Behind a hatch in the rear wall of a wet bench stand the valves for dilute hydrofluoric acid. Fumes and drips must stay inside, so the hatch needs a seal that survives both and can be refitted after service.

All places are from the middle of the wall opening, which is 480 x 340 with corners of radius 12. A flat ledge behind it leaves 430 x 290 clear, with corners of radius 5. The hatch is a polypropylene plate, 476 x 336 and 8 thick. Four screws at ±226 across and ±156 up pull it against insert heads, which are 10 in diameter and stand 2 above the ledge. At the screws the hatch therefore always stops 2 mm from the ledge. Between screws nothing stiffens it, so the seal must press only lightly.

Twelve benches a year, one seal each.

At the screws the gap is fixed at 2 mm by the insert heads, so the seal only has to be thicker than that and soft. I chose EPDM foam, 3 mm thick, which resists dilute acid. There it is squeezed by a third, at about 2 kPa. On the whole 0.0374 m² that makes 75 N, or 12.5 N a screw on average with six screws. A stiffer foam would bow the 8 mm hatch more between its screws.

Even this foam is too much for the four corner screws alone, which stand 452 apart along the long sides. There it is 24.7 wide and presses with 0.049 N/mm. Half the hatch, 168 x 8 of polypropylene at 1300 N/mm², would bow by 5 x 0.049 x 452⁴ / (384 x 1300 x 7168) = 2.9 mm if the screws leave it free to tilt, and the foam can follow only 1 mm. So the hatch would bow until hardly any squeeze is left at the middle of the long sides, and fumes could pass there. I have therefore asked the designer of hatch and ledge for two more screws with inserts, at 0 across and ±156 up, and the ring has a 10 mm hole for each. Half the span bows a sixteenth as much, 0.2 mm. The short sides, with 312 between screws, bow by about 0.5 mm and can stay as they are. Until the two middle screws are in, fumes can still pass at the long sides, so no acid may be let into the bench before that.

The ring is laser-cut from sheet, which needs no die for 12 a year. Outside it measures 479.4 x 339.4, so it drops into the opening with 0.3 to spare all round and does not buckle. Inside it follows the ledge's 430 x 290.

Six 10 mm holes fit round the insert heads and hold the ring in place while the hatch is put on. Foam remains on both sides of each head, 8.7 mm outside and 6 inside, so the seal is not broken at the screws.

The model, in build123d:

```python
"""Acid gasket. The origin is the middle of the opening, on the wall's outer face; the ledge lies 10 behind it, at z = -10."""

from build123d import *

WALL = 10
WIDE_HATCH = (955, 490)
ACID_HATCH = (480, 340)
HATCH_R = 12
HATCH_EDGE = 14
FRAME_SEAT = 25
INSERT_HEAD = 10
GASKET_FOAM = 3
CUT = Mode.SUBTRACT


def window(at, size, r=0, grow=0, mode=CUT):
    """A rectangle about a middle, grown all round, in the open sketch."""
    with Locations(at):
        if r:
            RectangleRounded(size[0] + 2 * grow, size[1] + 2 * grow, r, mode=mode)
        else:
            Rectangle(size[0] + 2 * grow, size[1] + 2 * grow, mode=mode)


def circles(d, points=((0, 0),), mode=CUT):
    with Locations(*points):
        Circle(d / 2, mode=mode)


def hatch_holes(size):
    u, v = size[0] / 2 - HATCH_EDGE, size[1] / 2 - HATCH_EDGE
    return [(a, b) for a in ((-u, 0, u) if size in (WIDE_HATCH, ACID_HATCH) else (-u, u)) for b in (-v, v)]  # the middle pair keeps the long sides on the foam


size = ACID_HATCH

with BuildPart() as p:
    with BuildSketch(Plane.XY.offset(-WALL)):
        window((0, 0), size, HATCH_R, -0.3, Mode.ADD)
        window((0, 0), size, 5, -FRAME_SEAT)
        circles(INSERT_HEAD, hatch_holes(size))
    extrude(amount=GASKET_FOAM)

result = p.part
```
